Over each LED sector of a surgical lamp goes a dark cover that hides board and drivers, keeps the optics in place and backs the lamp's clear front pane near its edge; 4,800 a year, flame retardant, in warm air. Measured from the sector's metal base and its 45 degree tip, the board is 1.6 mm thick, a clear plate on the lenses has its top at 18.6 mm, and 33 mm round prisms rise up to 2.1 mm above that at radii of 92 mm (midline), 151 (11.5 degrees either side), 208 (midline and 15) and 266 (5.6 and 17). Screws of 2.9 mm come through base and board at 121 mm on the midline and at 238 mm, 36 mm either side; the pane's rear face lies 22.6 mm up at 297 mm radius, sloping 7 degrees to the base, and identical sectors adjoin. The board runs from 74 to 288 mm and stops 7 mm short of each seam; a tube of 80 mm outside diameter stands on the lamp's axis, which passes through the tip.

At 4,800 a year one injection mould pays, and the piece is small enough for it. Black PC-ABS of V0 grade meets the fire demand and swallows stray light.

It is an upturned tray with 2 mm walls and 1.5 degrees of draft, kept 2 mm back from each seam so that neighbours don't touch. Its skirt ends 3 mm above the base, outside the board's edge, and hides the drivers. The underside of its top lies 0.1 mm above the clear plate, so the plate can't lift off the lenses.

Ten holes of 34.2 mm let the prisms through with 0.6 mm to spare all round. Three bosses reach down to the board. The screws bite in them from behind, and so clamp the board to its base as well.

Along the outer edge a narrow rim rises 2 to 4 mm above the top. It is cut at 7 degrees, so that it meets the pane flat and backs it against the seal in front.

CAD program (CadQuery, mm):

```python
"""Mask."""

from math import asin, atan, cos, radians, sin, tan
import cadquery as cq

BOARD_T = 1.6
HEAD_R = 350
SKIN = 1.5
SECTORS, DISH = 8, 7
LENS_ROWS = ((92, (0,)), (151, (-11.5, 11.5)), (208, (-15, 0, 15)), (266, (-17, -5.6, 5.6, 17)))  # radius, angles
LENS_H = 15
LENS_FACE = 33
MASK_T = 2
PRISM_T = 2
GLASS_T = 3
SEAL_GAP = 4
TAB_R = 290
POST_H = 30
MASK_SCREWS = [(121, 0), (238, -36), (238, 36)]
GLASS_Z = -SKIN - SEAL_GAP - GLASS_T
APEX_Z = -SKIN - POST_H - TAB_R * tan(radians(DISH))
PRISM_Z = BOARD_T + LENS_H
MASK_TOP = PRISM_Z + PRISM_T + 0.1 + MASK_T
SECTOR = cq.Location((0, 0, APEX_Z), (0, 1, 0), -DISH)
LENSES = [(r * cos(radians(a)), r * sin(radians(a))) for r, row in LENS_ROWS for a in row]


def boss(outside, pilot, foot, top):
    """A moulded screw boss, drafted from its foot to its top."""
    draft = abs(top - foot) * tan(radians(0.6))
    return (
        cq.Workplane("XZ")
        .polyline([(outside / 2 + draft, foot), (outside / 2, top), (pilot / 2, top), (pilot / 2 - draft, foot)])
        .close()
        .revolve(360, (0, 0, 0), (0, 1, 0))
    )


def sector_outline(margin, inner, outer, corner):
    """A sector between two radii, kept back from its seams by margin."""
    half = atan(tan(radians(180 / SECTORS)) * cos(radians(DISH)))
    tip = margin / sin(half)
    y_in = (inner - tip) * tan(half)
    angle = half - asin(margin / outer)
    x_out, y_out = outer * cos(angle), outer * sin(angle)
    return (
        cq.Sketch()
        .segment((inner, -y_in), (x_out, -y_out))
        .arc((x_out, -y_out), (outer, 0), (x_out, y_out))
        .segment((x_out, y_out), (inner, y_in))
        .segment((inner, y_in), (inner, -y_in))
        .assemble()
        .vertices()
        .fillet(corner)
        .reset()
    )


def mask_body(inset=0):
    body = (
        cq.Workplane("XY", origin=(0, 0, 3))
        .placeSketch(sector_outline(2 + inset, 46 + inset, 299 - inset, 4 - inset))
        .extrude(MASK_TOP - 3 - inset, taper=1.5)
    )
    if not inset:  # the rim that backs the clear front pane against its seal
        rim = (
            cq.Workplane("XY", origin=(0, 0, MASK_TOP))
            .placeSketch(sector_outline(12, 46, 298.4, 1).circle(296.2, mode="s").clean())
            .extrude(6, taper=2)
        )
        glass = cq.Plane(SECTOR.inverse * cq.Location((0, 0, GLASS_Z)))
        above = cq.Workplane(glass).rect(2 * HEAD_R, 2 * HEAD_R).extrude(HEAD_R)
        body = body.union(rim).cut(above)
    return body


under = MASK_TOP - MASK_T
lens_holes = cq.Workplane("XY").pushPoints(LENSES).circle((LENS_FACE + 1.2) / 2).extrude(30)
result = mask_body().cut(mask_body(MASK_T)).cut(lens_holes)
for x, y in MASK_SCREWS:
    result = result.union(boss(6, 2.4, under, BOARD_T).translate((x, y, 0)))
```
